A sprung pad brakes the terminal strip on its way into a crimping tool. To thread a new strip, the operator must lift the pad by at least 0.7 mm with half a turn of the fingers, and it must stay up by itself. Please design the piece that is turned.

It goes into an 8 mm bore, 17.85 deep from the housing's front face. An M3 screw fixed to the pad comes down into the bore from above, 9 mm behind that face. With the pad down, its tip is 2.3 mm above the bore's axis, and nothing may touch it then. Springs press the screw down with 48 N, rising to about 57 N as the pad lifts. The piece must not fall out of the bore. One per machine, 600 machines a year.

An eccentric neck does the lifting and the holding at once. The shaft is 7.85 mm, free in its bore. At the screw's place I plunge a neck 5 mm thick and 3.4 wide, 0.7 mm off centre. With the neck low, its top is 0.5 mm under the screw. Half a turn raises it by 1.4 mm, which would lift the pad by 0.9. The springs press the shaft down by half its 0.15 play, so 0.82 is left, still more than the 0.7 needed. The neck then stands at its dead centre and the springs cannot turn it back. The screw's tip stays between the neck's shoulders in both positions and keeps the knob in.

Turning against 57 N at 0.7 mm takes about 40 N mm before friction, or 4.4 N at the rim of an 18 mm knob, which is knurled. Free-cutting steel suits the turning, with the neck cut in eccentric jaws; case-hardening keeps the screw from digging in.

CAD program (build123d, mm):

```python
"""Drag knob. The pad's screw stands in the eccentric neck, which lifts it and is kept in by it.

The housing's front face is z = 0; z points out of the bore, and y up. The neck is drawn low, and the rim without its knurl.
"""

from build123d import *

ROOT = 0.5  # radius in the inside corners of a piece that is quenched
GRIND_RELIEF = (2, 1.2)
CARRIER_Y = (-15, -11)
STRIP_PLAY = 0.15
TRACK_Y = (CARRIER_Y[0] - STRIP_PLAY, 23)
DRAG_FRONT = -33
DRAG_Y = -24
DRAG_KNOB = (18, 7)
DRAG_RECESS = (8, 1)
DRAG_SHAFT = 8
DRAG_CAM = 5
DRAG_THROW = 0.7
DRAG_NECK = 3.4
DRAG_PLAY = 0.15
X, Y, Z = (1, 0, 0), (0, 1, 0), (0, 0, 1)
CUT = Mode.SUBTRACT


def both(half, middle=0):
    return middle - half, middle + half


def pad(sketch, axis, span, mode=Mode.ADD):
    """Extrudes a sketch over a span of an axis."""
    plane = {X: Plane.YZ.offset(min(span)), Y: Plane.XZ.offset(-min(span)), Z: Plane.XY.offset(min(span))}[axis]
    extrude(plane * sketch, abs(span[1] - span[0]), dir=axis, mode=mode)


def outline(corners):
    """A polygon; a corner's third number is its radius."""
    with BuildSketch() as sketch:
        with BuildLine():
            Polyline([c[:2] for c in corners], close=True)
        make_face()
        for u, v, radius in (c for c in corners if len(c) == 3):
            fillet(sketch.vertices().sort_by_distance((u, v, 0))[0], radius)
    return sketch.sketch


def circles(d, places=((0, 0),)):
    with BuildSketch() as sketch:
        with Locations(*places):
            Circle(d / 2)
    return sketch.sketch


def rectangles(size, places=((0, 0),), radius=0, grow=0):
    with BuildSketch() as sketch:
        with Locations(*places):
            Rectangle(size[0] + grow, size[1] + grow)
        if radius:
            fillet(sketch.vertices(), radius)
    return sketch.sketch


def boss(d, axis, span, places=((0, 0),)):
    pad(circles(d, places), axis, span)


def drill(d, axis, span, places=((0, 0),)):
    pad(circles(d, places), axis, span, CUT)


def turn(profile, mode=Mode.ADD):
    """Revolves (radius, z) corners about Z."""
    revolve(Plane.XZ * outline(profile), Axis.Z, mode=mode)


def groove(d, span, radius=0, place=(0, 0)):
    """Turns a groove about Z down to a diameter."""
    section = rectangles((2 * d, span[1] - span[0]), [(1.5 * d, sum(span) / 2)], radius)
    revolve(Pos(*place) * (Plane.XZ * section), Axis((*place, 0), Z), mode=CUT)


neck, r, high = both(DRAG_NECK / 2, DRAG_FRONT - DRAG_Y), DRAG_KNOB[0] / 2, DRAG_KNOB[1]
with BuildPart() as knob:
    turn([(0, 0), (r, 0), (r, high - 1), (r - 1, high), (0, high)])
    drill(DRAG_RECESS[0], Z, (high - DRAG_RECESS[1], high))
    boss(DRAG_SHAFT - DRAG_PLAY, Z, (DRAG_FRONT - TRACK_Y[0] + 1, 0))
    groove(DRAG_SHAFT - GRIND_RELIEF[1], (-GRIND_RELIEF[0], 0), ROOT)
    groove(DRAG_CAM, neck, ROOT, (0, -DRAG_THROW))

result = knob.part
```
